The last joint of a robot wrist needs a piece between its motor, its reducer and the aluminium wrist housing. All three share one axis. Datum is the reducer's mounting face.

- Reducer: 79 mm across, pilot 48 mm × 3 mm, six 4.5 mm holes on a 71 mm circle. The motor's shaft must end 8 mm inside it. A groove in its mounting face holds an O-ring of 53 mm bore and 2 mm cord.
- Motor: 40 mm square, pilot 30 mm × 5 mm, four 3.4 mm holes on a 46 mm circle for screws from behind, shaft 22 mm long. An O-ring of 2 mm cord goes round its pilot, and its shaft has a seal of its own.
- Housing: front face 81 mm across, 10 mm behind the datum, with a 62 mm bore 5 mm deep and six M4 threads on the 71 mm circle. The motor lies in the 58 mm room behind.

The reducer runs in grease that must not reach the motor or leak out, yet can be topped up. Peak torque is 33 N m. 300 a year.

Motor and reducer must run true to each other, so both pilots are bored in one chucking of a turned 6061 disc. The 30 mm and 48 mm bores then share a centre.

The shaft fixes the depth: 22 − 8 = 14 mm from motor face to reducer face. A 10 mm flange fills the gap to the housing, and a 4 mm spigot enters its 62 mm bore with 0.02 mm of play. The motor screws to the spigot's end and goes in with the adapter from the front.

Six 4.5 mm holes let the M4 screws clamp reducer, adapter and housing together. At 4 kN each, friction holds 6 × 4,000 × 0.0355 × 0.15 = 128 N m, against 33.

For the grease, a recess 1.5 mm deep seats the O-ring round the motor's pilot, and the four M3 threads are blind, so nothing creeps past the screws. The motor's shaft seal closes the middle, and the reducer's O-ring bears on the flat face between the 48 mm bore and the six screw holes. A radial hole from the rim, closed by an M4 set screw with thread sealant, leads fresh grease to the middle. The aluminium is left bare, which is enough indoors.

The model, in build123d:

```python
"""J6 motor adapter. z = 0 is the housing's front face; the datum, the reducer's mounting face, is at z = 10."""

import math
from typing import NamedTuple
from build123d import *

LEAD_IN = 0.8
PILOT_PLAY = 0.02
PITCH = {3: 0.5, 4: 0.7, 5: 0.8, 6: 1, 8: 1.25, 10: 1.5, 16: 2}
CLEARANCE = {3: 3.4, 4: 4.5, 5: 5.5, 6: 6.6, 8: 9, 10: 11}
SUNK_HEAD, POINT = 2.24, 140  # head of ISO 10642 in diameters; drill point angle
RING_CORD = 2
GROOVE_DEPTH = 1.5
GASKET_GAP = 0.8


def top(z, x=0, y=0):
    return Plane((x, y, z), (1, 0, 0), (0, 0, 1))


def under(z, x=0, y=0):
    return Plane((x, y, z), (1, 0, 0), (0, 0, -1))


def far(y, x=0, z=0):
    return Plane((x, y, z), (1, 0, 0), (0, 1, 0))


def front(x, y=0, z=0):
    return Plane((x, y, z), (0, 1, 0), (1, 0, 0))


def rear(x, y=0, z=0):
    return Plane((x, y, z), (0, -1, 0), (-1, 0, 0))


def bolt_circle(count, pcd, start=0):
    angles = [math.radians(start + 360 * k / count) for k in range(count)]
    return [(pcd / 2 * math.cos(a), pcd / 2 * math.sin(a)) for a in angles]


class Holes(NamedTuple):
    """Equal holes in a face whose z points out of the metal. kind: through, blind, flat or reamed."""
    face: Plane
    spots: list
    d: float
    depth: float
    kind: str = "through"
    thread: int = 0
    thread_depth: float = 0
    sink: float = 0


class Seat(NamedTuple):
    """A round machined recess in a face whose z points out of the metal."""
    face: Plane
    d: float
    depth: float
    lead_in: float = LEAD_IN


def threads(face, spots, d, depth, through=False):
    drilled = depth if through else math.ceil(depth + 2 * PITCH[d])
    return Holes(face, spots, round(d - PITCH[d] + 0.01, 1), drilled, "through" if through else "blind", d, depth)


class Screws(NamedTuple):
    """Equal screws. face is that of the tapped piece, z toward the heads; grip is what they clamp."""
    face: Plane
    spots: list
    d: int
    length: float
    grip: float
    standard: str = "ISO4762"

    def tapped(self, face=None, through=0):
        depth = through or math.ceil(self.length - self.grip + 1.6 * PITCH[self.d])
        return threads(face or self.face, self.spots, self.d, depth, bool(through))

    def under_gasket(self):
        """Their threads, where a gasket lies between the face and the tapped piece."""
        return self._replace(grip=self.grip + GASKET_GAP).tapped(self.face.offset(-GASKET_GAP))

    def clear(self, face=None):
        sink = round(SUNK_HEAD * self.d, 1) if self.standard == "ISO10642" else 0
        return Holes((face or self.face).offset(self.grip), self.spots, CLEARANCE[self.d], self.grip, sink=sink)


def outline(corners):
    """A polygon; a third number rounds that corner."""
    points = [c[:2] for c in corners]
    turn = sum(a[0] * b[1] - a[1] * b[0] for a, b in zip(points, points[1:] + points[:1]))
    with BuildSketch() as shape:
        Polygon(*(points if turn > 0 else points[::-1]), align=None)
        for x, y, *radius in corners:
            if radius:
                fillet(shape.vertices().sort_by_distance((x, y, 0))[0], radius[0])
    return shape.sketch


def turned(profile, face=Plane.XY):
    """A solid of revolution about the face's z, from corners (r, z)."""
    with BuildPart() as part:
        revolve(Plane.XZ * outline(profile), Axis.Z)
    return face.location * part.part


def drill(*patterns):
    for h in patterns:
        r, major = h.d / 2, (h.thread or h.d) / 2
        mouth = [(h.sink / 2, 0), (major, major - h.sink / 2)] if h.sink else [(major, 0)]
        step = [(major, -h.thread_depth), (r, -h.thread_depth)] if 0 < h.thread_depth < h.depth else []
        point = r / math.tan(math.radians(POINT / 2)) if h.kind in ("blind", "reamed") else 0
        cutter = turned([(0, 0), *mouth, *step, (r if step else major, -h.depth), (0, -h.depth - point)])
        add([h.face.location * Pos(*spot) * cutter for spot in h.spots], mode=Mode.SUBTRACT)


class Motor(NamedTuple):
    frame: float
    pilot: float
    pcd: float
    bolt: int
    flange: float
    shaft: float
    shaft_length: float
    body: float
    cap: float
    cap_length: float
    key: int = 0
    tapped: bool = False
    pilot_h: float = 3
    outlet: float = 17.5  # from the body back to the encoder's socket

    def spots(self):
        return bolt_circle(4, self.pcd, 45)

    def seats(self, name, face, depth):
        """The recess for the O-ring round its pilot, and the bore for the pilot."""
        return {f"{name} ring": Seat(face, self.pilot + 2.6 * RING_CORD, GROOVE_DEPTH, 0), name: Seat(face.offset(-GROOVE_DEPTH), self.pilot, depth - GROOVE_DEPTH, 0.5)}


PILOT_H = 3
MOTOR_6 = Motor(40, 30, 46, 3, 5, 8, 22, 70, 38, 22, key=3, pilot_h=5, outlet=6)
R6_FLANGE = 10
R6_PILOT = 48
WRIST_FRONT = 52
WRIST_R = 40.5
ADAPTER_T, ADAPTER_SPIGOT, ADAPTER_SPIGOT_H = 10, 62, 4
J6_CASE_SCREWS = Screws(front(WRIST_FRONT), bolt_circle(6, 71), 4, 28, ADAPTER_T + R6_FLANGE)
J6_MOTOR_SCREWS = Screws(rear(WRIST_FRONT - ADAPTER_SPIGOT_H), MOTOR_6.spots(), 3, 10, MOTOR_6.flange)


def motor_adapter_profile():
    r, spigot, motor, pilot = WRIST_R, (ADAPTER_SPIGOT - PILOT_PLAY) / 2, MOTOR_6.pilot / 2, R6_PILOT / 2
    low, ring = -ADAPTER_SPIGOT_H, motor + 1.3 * RING_CORD
    return [(ring, low), (spigot - 0.5, low), (spigot, low + 0.5), (spigot, 0), (r - 0.5, 0), (r, 0.5), (r, ADAPTER_T - 0.5), (r - 0.5, ADAPTER_T),
            (pilot + 0.5, ADAPTER_T), (pilot, ADAPTER_T - 0.5), (pilot, ADAPTER_T - PILOT_H - 1), (motor, ADAPTER_T - PILOT_H - 1),
            (motor, low + GROOVE_DEPTH + 0.5), (motor + 0.5, low + GROOVE_DEPTH), (ring, low + GROOVE_DEPTH)]


J6_GREASE_PLUG = Screws(far(WRIST_R, z=ADAPTER_T - PILOT_H - 1.5), [(0, 0)], 4, 4, 0, "ISO4026")
ADAPTER_HOLES = {"screw holes": Holes(top(ADAPTER_T), J6_CASE_SCREWS.spots, CLEARANCE[4], ADAPTER_T), "motor threads": J6_MOTOR_SCREWS.tapped(under(-ADAPTER_SPIGOT_H)),
                 "grease port": J6_GREASE_PLUG.tapped()._replace(depth=WRIST_R - MOTOR_6.pilot / 2 + 1)}

with BuildPart() as adapter:
    add(turned(motor_adapter_profile()))
    drill(*ADAPTER_HOLES.values())

result = adapter.part
```
